Design the sheet that frames the chamber's mouth on an incubator. The chamber reaches 180 °C; the housing's outside must stay below 70 °C.

Datum: the mouth's centre, 440 mm above the bench.

- The frame's front is the cabinet's front face, from 12 to 815 mm above the bench, between side walls that end 275 mm either side.
- The chamber measures 502 x 602 mm outside, corners 76 mm. A 4 mm bend leads to its flange, which stands on spacers 1.5 mm in front of the frame and ends 324 mm up and down.
- Six M4 screws, 265 mm either side at 0 and ±200 mm, run through into tabs of steel posts, which carry the chamber's front. Each tab is 14 mm high and 2.5 mm thick, and the posts are welded to the side walls.
- A gasket's foot lands from 333 mm up and down and 283 mm either side, corner radius 108 mm. Cover any openings with it.
- Three 4.2 mm sheet screws hold a plinth, 374 mm down, at 0 and ±266 mm.

Flanges of base and top panel lap the back. Quantity: 1,500 a year.

Heat is the difficulty: this sheet surrounds a 180 °C chamber and joins a housing that people touch. It is a flat piece of 1 mm DC01, laser cut, welded in and powder coated. Its neighbours bring the flanges, so it has no bends.

The opening is 510.6 x 610.6 mm. That keeps its edge out of the chamber's bend, so the chamber touches only the spacers.

A ring of 4 mm slots breaks the heat's way outward. Above and below the mouth are four slots of 80 mm with 8 mm between them. Over those 344 mm only 3 x 8 = 24 mm of metal still conducts. Arcs follow the corners. At the sides, the frame's edge is cut back over 450 mm, which leaves a 4 mm gap to the side wall. These breaks all end at least 2 mm inside the gasket's foot, which hides them.

Heat still gets past them at the chamber's screws, where the posts' tabs cross the side gaps behind the frame. Six tabs of 14 x 2.5 mm make 210 mm² of steel, against 2 x 24 = 48 mm² between the straight slots. The slots alone therefore don't prove the 70 °C limit: measure the housing beside the six screws, with the chamber at 180 °C, before the frame goes into production.

The chamber's screws pass through 4.6 mm holes. The plinth's bite into 3.2 mm pilots. A width of 549.4 mm leaves 0.3 mm at each seam.

The part in build123d (millimetres):

```python
"""Front frame. z = 0 is the bench and y = 0 the frame's front; the mouth's centre, the brief's datum, is at z = MID."""

from build123d import *

TOP = 815
UNDER = 12
MID = 440
SHEET = 1
SEAM = 275
PLINTH_TOP = 57
BREAK_AT, BREAK_W = 29, 4  # slots round the mouth keep the chamber's heat from the housing
PILOT = 3.2
CLEAR4 = 4.6
MOUTH_W = 500
MOUTH_H = 600
MOUTH_R = 75
LIP_R = 5
SPACER = 1.5
FLANGE_FACE = SPACER + SHEET


def front(x, y, z):
    return Plane((x, y, z), (1, 0, 0), (0, -1, 0)).location


CHAMBER_SCREWS = [front(x, -FLANGE_FACE, MID + dz) for x in (-265, 265) for dz in (-200, 0, 200)]
PLINTH_SCREWS = [front(x, -SHEET, PLINTH_TOP + 9) for x in (-266, 0, 266)]


def pierce(places, d, length=16):
    with Locations(*places):
        Cylinder(d / 2, length, mode=Mode.SUBTRACT)


def mouth(grow, mode=Mode.ADD):
    RectangleRounded(MOUTH_W + 2 * grow, MOUTH_H + 2 * grow, MOUTH_R + grow, mode=mode)


with BuildPart() as frame:
    with BuildSketch(Plane.XZ):
        with Locations((0, (TOP + UNDER) / 2)):
            Rectangle(2 * SEAM - 0.6, TOP - UNDER)
        with Locations((0, MID)):
            mouth(LIP_R + 0.3, Mode.SUBTRACT)
            with GridLocations(88, MOUTH_H + 2 * BREAK_AT, 4, 2):
                SlotOverall(80, BREAK_W, mode=Mode.SUBTRACT)
            with GridLocations(2 * SEAM, 1, 2, 1):
                Rectangle(2 * BREAK_W, MOUTH_H - 2 * MOUTH_R, mode=Mode.SUBTRACT)
        for u, v, start in ((1, 1, 25), (-1, 1, 94), (-1, -1, 205), (1, -1, 274)):
            centre = (u * (MOUTH_W / 2 - MOUTH_R), MID + v * (MOUTH_H / 2 - MOUTH_R))
            SlotArc(CenterArc(centre, MOUTH_R + BREAK_AT, start, 61, mode=Mode.PRIVATE), BREAK_W, mode=Mode.SUBTRACT)
    extrude(amount=-SHEET)
    pierce(CHAMBER_SCREWS, CLEAR4)
    pierce(PLINTH_SCREWS, PILOT)

result = frame.part
```
